The upright of a paddock stand is split down its middle plane, and this is the left half. It meets a mirrored half at that plane. Measure back and up from the wheel axle.

- Wheel: 90 mm across and 24 mm wide, on an M8 bolt. With its spacers it fills 40.2 mm between the two halves.
- Frame arm: a 40 mm square aluminium box, 40.2 mm when coated, starting 52 mm back at axle height. M6 bolts cross it 66.5, 115 and 163.5 mm back.
- Head block: aluminium, 45 mm long and 48.4 mm wide. Its underside is 254 mm up and its middle 56.5 mm back.

Overload included, the upright carries 750 N down at the head, up to 93 mm to one side, and 240 N m fore and aft at the arm. The whole stand should weigh under 4.5 kg. Outdoor use. Two per stand, 4,000 a year: too few for press tools.

Without press tools, a laser-cut sheet with two brake bends has to do everything. I use 4 mm 5052-H32, which folds at a 5 mm inside radius and welds to the head.

The flat side forms a 22 mm radius ear for the axle, a tail along the arm to 178 mm back, and the post. Two flanges reach the middle plane and leave a 40.4 mm gap between the halves. Welded there, they make a closed box, which resists the sideways load far better than two loose plates.

The post widens from 47 mm under the head to about 120 mm at its foot, as the moment grows. The front flange stops about 5 mm clear of the tyre, and the rear one about 40 mm above the axle line, clear of the arm. Round 5 mm reliefs end both bends, because a sharp notch would start a crack there.

Three windows save about 65 g. Half slots in the flange edges pair up into ovals.

The part in CadQuery (millimetres):

```python
"""Left shell. Lies on its outer face, flanges up."""

import cadquery as cq
from math import cos, dist, radians, sin, tan

TUBE = 40
BOLT_FIRST, BOLT_PITCH, BOLT_HOLE = 66.5, 48.5, 6.6
BOLT_YS = [BOLT_FIRST + i * BOLT_PITCH for i in range(3)]
SHEET, BEND_R = 4, 5  # the radius that 5052-H32 bears
JAW = TUBE + 0.4  # welded over a gauge block; the coats take up 0.3, and the bolts clamp it on the arm
UPRIGHT_W = JAW + 2 * SHEET
POST_Y, POST_TOP, POST_TOP_W, TAPER = 56.5, 254, 47, 10
FLANGE_FOOT = {-1: 44, 1: 34}  # heights at which the bends run out: over the wheel, and at the root of the tail
FLANGE_DROP = (BEND_R + SHEET) * tan(radians(TAPER))  # keeps the flange's corner under the head
SLOTS, SLOT_L, SLOT_W, SLOT_FIRST, SLOT_PITCH = 3, 33, 19, 43.5, 61
EAR_R, EAR_NECK, AXLE_HOLE = 22, -5.5, 9
TAIL_ROOT, TAIL_END = 29, (178, 20)
RELIEF_R = 5  # round relief at the foot of each bend
WINDOWS = [[(48, 190, 10), (68, 190, 8), (80, 123.5, 3), (38, 134, 4)],
           [(35, 118.5, 5), (85, 103.5, 2), (92, 61, 4), (27.5, 79, 4)],
           [(15, 58, 9), (94.5, 47.5, 3), (100, 22, 4), (38, 21, 6)]]


def round_corners(plate, corners):
    """Fillets the upright edges of a plate at (x, y, corner radius)."""
    for x, y, radius in corners:
        plate = plate.edges(cq.selectors.NearestToPointSelector((x, y, SHEET / 2))).fillet(radius)
    return plate


def rounded(corners):
    """A polygon from (x, y, corner radius), as thick as the sheet."""
    block = cq.Workplane("XY").polyline([c[:2] for c in corners]).close().extrude(SHEET)
    return round_corners(block, corners)


def bend_start(edge, height):
    """A point of the line where the shell's flat side runs into its front (-1) or rear (1) bend."""
    half = POST_TOP_W / 2 - (BEND_R + SHEET) / cos(radians(TAPER)) + (POST_TOP - height) * tan(radians(TAPER))
    return POST_Y + edge * half, height


def flange_frame(edge):
    """The plane at the top of a bend, with x pointing out of the side, and the bend's length."""
    top = bend_start(edge, POST_TOP - FLANGE_DROP * cos(radians(TAPER)))
    length = dist(top, bend_start(edge, FLANGE_FOOT[edge]))
    x_dir = (edge * cos(radians(TAPER)), sin(radians(TAPER)), 0)
    return cq.Plane(origin=(*top, 0), xDir=x_dir, normal=(0, 0, 1)), length


def shell_side():
    """The flat side of a half shell, with its windows and bolt holes."""
    neck = (EAR_NECK, (EAR_R**2 - EAR_NECK**2) ** 0.5)
    tops = {edge: bend_start(edge, POST_TOP) for edge in FLANGE_FOOT}
    foot, root = bend_start(-1, FLANGE_FOOT[-1]), bend_start(1, TAIL_ROOT)
    side = (
        cq.Workplane("XY")
        .moveTo(0, -EAR_R)
        .lineTo(TAIL_END[0], -EAR_R)
        .lineTo(*TAIL_END)
        .lineTo(*root)
        .lineTo(*tops[1])
        .lineTo(*tops[-1])
        .lineTo(*foot)
        .tangentArcPoint(neck, relative=False)
        .threePointArc((-EAR_R, 0), (0, -EAR_R))
        .close()
        .extrude(SHEET)
    )
    side = round_corners(side, [(TAIL_END[0], -EAR_R, 10), (*TAIL_END, 3), (*root, RELIEF_R)])
    for window in WINDOWS:
        side = side.cut(rounded(window))
    side = side.cut(cq.Workplane("XY").circle(AXLE_HOLE / 2).extrude(SHEET))
    bolts = cq.Workplane("XY").pushPoints([(y, 0) for y in BOLT_YS]).circle(BOLT_HOLE / 2).extrude(SHEET)
    return side.cut(bolts)


outer = BEND_R + SHEET
diagonal = sin(radians(45))
shell = shell_side()
for edge in (-1, 1):
    frame, length = flange_frame(edge)
    down = frame.yDir * -edge
    flange = (
        cq.Workplane(cq.Plane(origin=frame.origin, xDir=frame.xDir, normal=frame.yDir * -1))
        .moveTo(0, 0)
        .threePointArc((outer * diagonal, outer - outer * diagonal), (outer, outer))
        .lineTo(outer, UPRIGHT_W / 2)
        .lineTo(BEND_R, UPRIGHT_W / 2)
        .lineTo(BEND_R, outer)
        .threePointArc((BEND_R * diagonal, outer - BEND_R * diagonal), (0, SHEET))
        .close()
        .extrude(edge * length)
    )
    slots = (
        cq.Workplane(cq.Plane(origin=frame.origin + cq.Vector(0, 0, UPRIGHT_W / 2), xDir=down, normal=frame.xDir))
        .pushPoints([(SLOT_FIRST + i * SLOT_PITCH, 0) for i in range(SLOTS)])
        .slot2D(SLOT_L, SLOT_W)
        .extrude(outer + 1)
    )
    relief = (
        cq.Workplane(frame)
        .pushPoints([(2 * outer, -edge * length)])
        .slot2D(4 * outer, 2 * RELIEF_R)
        .extrude(UPRIGHT_W / 2)
    )
    shell = shell.union(flange).cut(slots).cut(relief)

result = shell
```
